This is the lid over the drive electronics of a robot joint, and people lean on it. The datum is where the joint's axis meets that of the housing's side port; x points along the port.

- Housing: Ø180 with a 5.5 mm wall. Its rim slants by 20°, 68 mm high at the axis and highest toward the port. A gasket on it is 1.35 mm thick when fitted.
- Screws: six M4x10 with 0.8 mm nylon sealing washers, on Ø156 at 30°, 90° and so on, into level seats Ø12 at heights 87, 62 and 38, two of each, falling away from the port.
- Inside: board and wiring reach height 101 near the axis.
- Overall height: at most 125.
- IP65; no sharp edges; screw heads must not stand out.
- 800 a year, white.

With 800 a year a simple mould pays, and PC-ABS takes knocks and comes out in its colour. The wall is 2.5 mm with 1° of draft, under a crowned top 112 mm high at the axis. That leaves 8 mm over the wiring. The top edge is rounded by 11 mm, for the people who lean on it.

Because the rim slants, the seats lie at three heights. From the top a hollow boss goes down to each and stands on the metal. The screws therefore clamp plastic on metal, and the gasket is pressed to 1.35 mm however hard they are tightened. Ribs tie the bosses to the wall, since the longest are over 60 mm.

The heads sit at the bottom of the wells, on a 2.5 mm floor. Each well opens through the rounded edge in a notch. A bead, 1 mm proud, runs along the rim. Left as cut, the bead's outer edges would be as sharp as 70°, because the rim slants, and the notches' edges in the outside about square. The brief forbids that, so both are rounded by 0.5 mm. Each notch's floor runs into its sides with a radius of 1.5 mm, so that the rounding goes round the mouth without a corner. Only the wells' own edges in those floors stay square, over 5 mm down in a notch 9 mm wide, where no palm reaches.

The model, in build123d:

```python
"""Large cap."""

from dataclasses import dataclass
from math import cos, radians, sin, tan
from types import SimpleNamespace
from build123d import *

PITCH = {2: 0.4, 2.5: 0.45, 3: 0.5, 4: 0.7, 5: 0.8, 6: 1, 8: 1.25, 10: 1.5, 12: 1.75}
CLEAR = {2: 2.4, 2.5: 2.9, 3: 3.4, 4: 4.5, 5: 5.5, 6: 6.6, 8: 9, 10: 11, 12: 13}
HEAD = {2: 3.8, 2.5: 4.5, 3: 5.5, 4: 7, 5: 8.5, 6: 10, 8: 13, 10: 16, 12: 18}  # ISO 4762
GLAND_DEPTH = 0.75
GLAND_IN = 1.25
TUBE_CORD = 1
TRACK_UNDER = 0.1  # the shaft seal's track under the bearing seat, so that the bearing passes it; within the h11 of ISO 6194
HUB_FLOAT = 0.8  # the motor shaft's seat and flats run on under the brake's hub, so that the brake's springs press its disc on the fixed plate
WAVE_PILOT = 3  # motor shaft in the wave generator
SPRING_T = 1  # wave spring as fitted
CLIP_T = 1.5
CLIP_LAND = 0.08
LOWER_PILLAR, UPPER_PILLAR = 7, 8
ENCODER_T = 3
RING_T = 6
GASKET_FITTED = 1.35
CAP_DRAFT, CAP_TILT, WELL_DRAFT = 1, 3, 0.6
BEAD, BEAD_HEIGHT = 1, 2.5
NOTCH, NOTCH_WALL = 0.6, 0.6  # the notch from each screw well to the cap's edge: its depth as a share of the edge's radius, its wall of the cap's
SOFT, NOTCH_FOOT = 0.5, 1.5  # radius of the bead's and the notches' outer edges, and of a notch's floor into its sides
EFFICIENCY = 0.75  # of a strain wave gear


class Size(SimpleNamespace):
    """One size of joint module. Heights z_ count from the edge of the seam ring on the output flange, toward the cap."""

    def complete(self):
        """Adds the sizes that follow from the given ones."""
        s = self
        s.r = s.d / 2
        s.inner = s.r - s.wall
        s.rim_r = s.r - s.seam_t
        s.step_r = s.rim_r - s.slide_t
        s.room_r = s.cup_d / 2 + 1.5
        s.gear_seal_r = s.room_r + GLAND_IN * s.cord
        s.hub_seal_r = (s.tube_d + 7 + s.cord) / 2
        s.tube_root_r = s.tube_d / 2 - GLAND_DEPTH * TUBE_CORD
        s.track_d = s.bearing[1] - TRACK_UNDER
        s.z_head = s.land - PITCH[s.port_screws[0]]
        s.z_mouth = s.seam - s.land
        s.z_outer = s.flange_floor + 1
        s.z_cup = s.roller_width
        s.z_gear = s.z_cup + s.cup_length
        s.z_spline = s.z_gear - s.spline_width
        s.z_wave = s.z_gear - 1 - s.wave_width
        s.z_shaft = s.z_gear - 1 - WAVE_PILOT
        s.z_floor = s.z_gear + s.floor
        s.z_track = s.z_floor - s.bearing[3] - SPRING_T / 2
        s.z_stack = s.z_floor - s.trough + 1 + s.end_turns
        s.z_plate = s.z_stack + s.stack + s.end_turns + 1
        s.z_brake = s.z_plate + s.plate
        s.z_rear = s.z_brake - s.bearing[3]
        s.z_hub = s.z_brake + CLIP_T + CLIP_LAND * s.bearing[1]
        s.z_flats = s.z_hub - HUB_FLOAT
        s.z_pillar = s.z_brake + s.brake_height
        s.z_encoder = s.z_pillar + LOWER_PILLAR
        s.z_motor_ring = s.z_encoder - 0.5 - RING_T
        s.z_tube_bearing = s.z_motor_ring + RING_T - s.tube_bearing[3]
        s.z_tube_seal = s.z_tube_bearing + s.tube_bearing[3] / 2
        s.z_output_ring = s.z_encoder + ENCODER_T + 0.5
        s.z_board = s.z_encoder + ENCODER_T + UPPER_PILLAR
        s.pilot_r = s.carrier_d / 2 + 0.5
        s.rated, s.peak = (round(min(limit, torque * s.ratio * EFFICIENCY)) for limit, torque in zip(s.gear_limits, s.torques))
        s.amps = s.torques[0] / s.torque_constant
        return s


def radial(r, angle):
    return r * cos(radians(angle)), r * sin(radians(angle)), angle


def sockets(**entries):
    """From J1 on: family, the mouth as (x, y, the way it faces), and the nets from pin 1 on."""
    return {name: SimpleNamespace(ref=f"J{k + 1}", family=family, mouth=mouth, nets=nets.split()) for k, (name, (family, mouth, nets)) in enumerate(entries.items())}


def unit_sockets(r, motor_reader, output_reader, brake):
    return dict(motor_reader=("GH", radial(r, motor_reader), "+3V3 GND SCK1 MISO1 MOSI1 CS1"), output_reader=("GH", radial(r, output_reader), "+3V3 GND SCK2 MISO2 MOSI2 CS2"),
                brake=("GH", radial(r, brake), "SAFE BRAKE"))


MOTOR_LEAD = 180  # opposite the side port
POWER_NETS, CONTROL_NETS = "+48V +48V +48V GND GND GND", "LOGIC_FEED A SAFE_FEED B"
ARM_BOARD = SimpleNamespace(
    name="Arm drive board", d=140, hole=26, liner="Arm board grommet", bore=19, pillar_r=50, tie=(-15, -15), heat_pad=(0, 39, 42, 22),
    sockets=sockets(axis=("Mega-Fit", (5, -49, 180), POWER_NETS), port=("Mega-Fit", (51, -5, 0), POWER_NETS), motor=("Mega-Fit", radial(51, MOTOR_LEAD), "U U V W W U V V - W"),
                    **unit_sockets(68, 205, 250, 305), thermistor=("GH", radial(68, 160), "WINDING - GND"),
                    port_control=("Micro-Fit", (58, 12, 0), CONTROL_NETS), axis_control=("Micro-Fit", (-38, -22, 30), CONTROL_NETS)))
LARGE = Size(
    name="Large", d=180, seat=112, collar=6, seam=10, seam_t=1.5, rim_height=68, rim_slant=20,
    cap_top=112, crown=3, cap_edge=11, cap_wall=2.5, cap_screws=(4, 10, 6, 78), lug_seat=12, lug=10,
    # housing and output flange
    wall=5.5, mouth_d=172, mouth_depth=9, spigot_d=144, spigot=12, flange_floor=6, port_ring=20, port_screws=(6, 20, 18, 80), dowel=6, land=2.5, slide_t=1, cord=2,
    stock=2.5, shelf=16, flare=6, shelf_screws=(6, 25, 12, 68.5), shelf_notch=8, tube_d=30, tube_bore=25,
    # crossed roller bearing and size 45 strain wave gear
    gear_size=45, ratio=160, gear_limits=(819, 1147), gear_d=145, roller_d=110, roller_width=26, roller=8, roller_kn=(31, 45), lip_seal=(120, 4), flange_screws=(8, 25, 12, 43),
    cup_d=115, cup_length=56, boss_d=72, boss=4, clamp=4, cup_screws=(12, 25, 8, 27), spline_width=19, stack_screws=(5, 75, 24, 67),
    wave_width=18, wave_screws=(4, 25, 4, 20.5),
    # motor, brake and encoders
    carrier_d=123, carrier_flange=149, floor=15, stator_d=115, stator_bore=74, stack=36, end_turns=7, trough=0, rotor_bore=56, lead_slot=20,
    bearing=("6810", 50, 65, 7), tube_bearing=("6706", 30, 37, 4), seal=5, seal_d=62, plate=11, hub_d=48, hub_flats=45, ring_bore=44, ring_d=54,
    brake_d=110, brake_height=20, brake_screws=(4, 20, 3, 50), board=ARM_BOARD,
    torques=(6, 9), torque_constant=0.14, brake="9.5 Nm 14 W", leads=dict(motor=85, thermistor=80, brake=46, motor_reader=60, output_reader=55),
    grams=dict(roller=(1480, 840), cup=270, spline=800, wave=1020, stator=1520, rotor=480, brake=(930, 130), ring=35)).complete()


class Round(float):
    """A corner's radius in a profile; a plain number there is a chamfer."""


@dataclass
class Holes:
    """Like holes. Each place has its z pointing out of the metal."""
    places: list
    d: float
    depth: float
    kind: str = "drill"  # or tap, ream
    through: bool = False
    counterbore: tuple = None  # diameter, depth
    countersink: float = 0
    pitch: float = 0

    def __post_init__(self):
        self.pitch = self.pitch or (PITCH[self.d] if self.kind == "tap" else 0)
        self.core = round(self.d - (0.2 if self.kind == "ream" else self.pitch), 2)
        self.core_depth = self.depth + (0 if self.through else {"drill": 0, "ream": 1, "tap": 2 * self.pitch}[self.kind])


UP = (Align.CENTER, Align.CENTER, Align.MIN)
FLIP = Rot(180, 0, 0)


def circle_of(count, r, z, start=0, down=False):
    return [Rot(0, 0, start + 360 * k / count) * Pos(r, 0, z) * (FLIP if down else Location()) for k in range(count)]


def bolt_circle(screws, z, down=False):
    count, r = screws[2:]
    return circle_of(count, r, z, 180 / count, down)


def passing(places, thread, depth, sunk=0):
    return Holes(places, CLEAR[thread], depth, through=True, counterbore=(HEAD[thread] + 0.5, sunk) if sunk else None)


def section(points):
    """Half section of a round piece from corners (r, z), (r, z, chamfer) or (r, z, Round(radius))."""
    with BuildSketch(Plane.XZ) as sketch:
        with BuildLine():
            Polyline(*[p[:2] for p in points], close=True)
        make_face()
        for r, z, size in (p for p in points if len(p) == 3):
            (fillet if isinstance(size, Round) else chamfer)(sketch.vertices().sort_by_distance((r, z, 0))[0], float(size))
    return sketch.sketch


def turned(points, *patterns):
    """A revolved profile with its holes."""
    with BuildPart() as piece:
        revolve(section(points), Axis.Z)
        drill(*patterns)
    return piece.part


def drill(*patterns):
    """Cuts the holes into the piece that is being built."""
    for h in patterns:
        mouth = [(h.d / 2, 0.2)]
        if h.counterbore:
            mouth = [(h.counterbore[0] / 2, 0.2), (h.counterbore[0] / 2, -h.counterbore[1]), (h.d / 2, -h.counterbore[1])]
        if h.countersink:
            mouth = [(h.countersink / 2 + 0.2, 0.2), (h.d / 2, (h.d - h.countersink) / 2)]
        core = [(h.core / 2, -h.depth), (h.core / 2, -h.core_depth)] if h.core_depth > h.depth else []
        hole = turned([(0, 0.2), *mouth, (h.d / 2, -h.depth), *core, (0, -h.core_depth)])
        add([place * hole for place in h.places], mode=Mode.SUBTRACT)


def rim_plane(s, above=0):
    slant = radians(s.rim_slant)
    return Plane((0, 0, s.rim_height), x_dir=(cos(slant), 0, sin(slant)), z_dir=(-sin(slant), 0, cos(slant))).offset(above)


def lug_places(s):
    """The level seats of the cap's bosses, a little under the slanted rim."""
    return [Pos(0, 0, round(s.rim_height + (p.position.X - s.lug) * tan(radians(s.rim_slant)) - 2)) * p for p in bolt_circle(s.cap_screws, 0)]


def dome(s, inset):
    """The cap's outside, or a surface so far within it: a drafted wall under a crowned top that falls away from the port."""
    foot = s.rim_height - s.r * tan(radians(s.rim_slant)) - 5
    crown_r = s.r ** 2 / (2 * s.crown)
    with BuildPart() as shape:
        with Locations((0, 0, foot)):
            Cone(s.r - inset, s.r - inset - s.d * tan(radians(CAP_DRAFT)), s.d, align=UP, rotation=(0, 0, 180))
        with Locations(Pos(0, 0, s.cap_top) * Rot(0, -CAP_TILT, 0) * Pos(0, 0, -crown_r)):
            Sphere(crown_r - inset, rotation=(90, 0, 0), mode=Mode.INTERSECT)
        fillet(shape.faces().filter_by(GeomType.SPHERE).edges(), s.cap_edge - inset)
    return shape.part


def cap_skin(s):
    """The dome on its bead, a slanted slice of a cone with rounded edges."""
    foot = s.rim_height - s.r * tan(radians(s.rim_slant)) - 5
    with BuildPart() as bead:
        with Locations((0, 0, foot)):
            Cone(s.r + BEAD, s.r + BEAD - s.d * tan(radians(CAP_DRAFT)), s.d, align=UP, rotation=(0, 0, 180))
        split(bisect_by=rim_plane(s, GASKET_FITTED + BEAD_HEIGHT), keep=Keep.BOTTOM)
        split(bisect_by=rim_plane(s, GASKET_FITTED))
        fillet([e for e in bead.edges() if e.geom_type != GeomType.LINE], SOFT)
    with BuildPart() as skin:
        add(dome(s, 0))
        split(bisect_by=rim_plane(s, GASKET_FITTED))
        add(bead.part)
    return skin.part


def drafted_pin(r, z, length):
    return turned([(0, z), (r, z), (r + length * tan(radians(WELL_DRAFT)), z + length), (0, z + length)])


def cap_bosses(s):
    return [place * drafted_pin(s.lug_seat / 2 - 0.3, 0, s.d) for place in lug_places(s)]


def cap_ribs(s):
    """They tie the long bosses to the wall."""
    tip = s.cap_wall / 4
    root = tip + s.cap_top * tan(radians(WELL_DRAFT))
    with BuildPart() as ribs:
        for place in lug_places(s):
            with BuildSketch(Plane(place * Plane.YZ.location)):
                Polygon((-tip, 0), (tip, 0), (root, s.cap_top), (-root, s.cap_top), align=None)
            extrude(amount=2 * s.lug_seat)
        split(bisect_by=rim_plane(s, GASKET_FITTED + 1))
    return ribs.part


def cap_wells(s):
    return [place * drafted_pin(HEAD[s.cap_screws[0]] / 2 + 0.3, s.cap_wall, s.d) for place in lug_places(s)]


def cap_notches(s, wall=0):
    """From each well out through the rounded edge; with a wall, the plastic that lies round them."""
    half, r = HEAD[s.cap_screws[0]] / 2 + 1 + wall, s.cap_screws[3]
    notches = []
    for place in bolt_circle(s.cap_screws, 0):
        top = s.cap_top + place.position.X * tan(radians(CAP_TILT)) - s.crown * (r / s.r) ** 2
        with BuildPart() as notch:
            with BuildSketch(Plane(place).offset(top - NOTCH * s.cap_edge - wall)):
                with Locations((s.cap_edge, 0)):
                    SlotCenterToCenter(2 * s.cap_edge, 2 * half)
            extrude(amount=2 * s.cap_edge, taper=-CAP_DRAFT)
            if not wall:
                fillet(notch.faces().sort_by(Axis.Z)[0].edges(), NOTCH_FOOT)
        notches.append(notch.part)
    return notches


s = LARGE

with BuildPart() as room:
    add(dome(s, s.cap_wall))
    add(cap_bosses(s), mode=Mode.SUBTRACT)
    add(cap_ribs(s), mode=Mode.SUBTRACT)
    add(cap_notches(s, NOTCH_WALL * s.cap_wall), mode=Mode.SUBTRACT)
with BuildPart() as feet:
    add(cap_bosses(s))
    split(bisect_by=rim_plane(s, GASKET_FITTED), keep=Keep.BOTTOM)
with BuildPart() as cap:
    add(cap_skin(s))
    add(cap_notches(s), mode=Mode.SUBTRACT)
    # From the outer edge of each notch's floor the rounding runs on round the whole mouth
    fillet([floor.edges().sort_by_distance((0, 0, 0))[-1] for floor in cap.faces().filter_by(Axis.Z)], SOFT)
    add(room.part, mode=Mode.SUBTRACT)
    add(feet.part)
    add(cap_wells(s), mode=Mode.SUBTRACT)
    drill(passing([place * FLIP for place in lug_places(s)], s.cap_screws[0], s.cap_wall))

result = cap.part
```
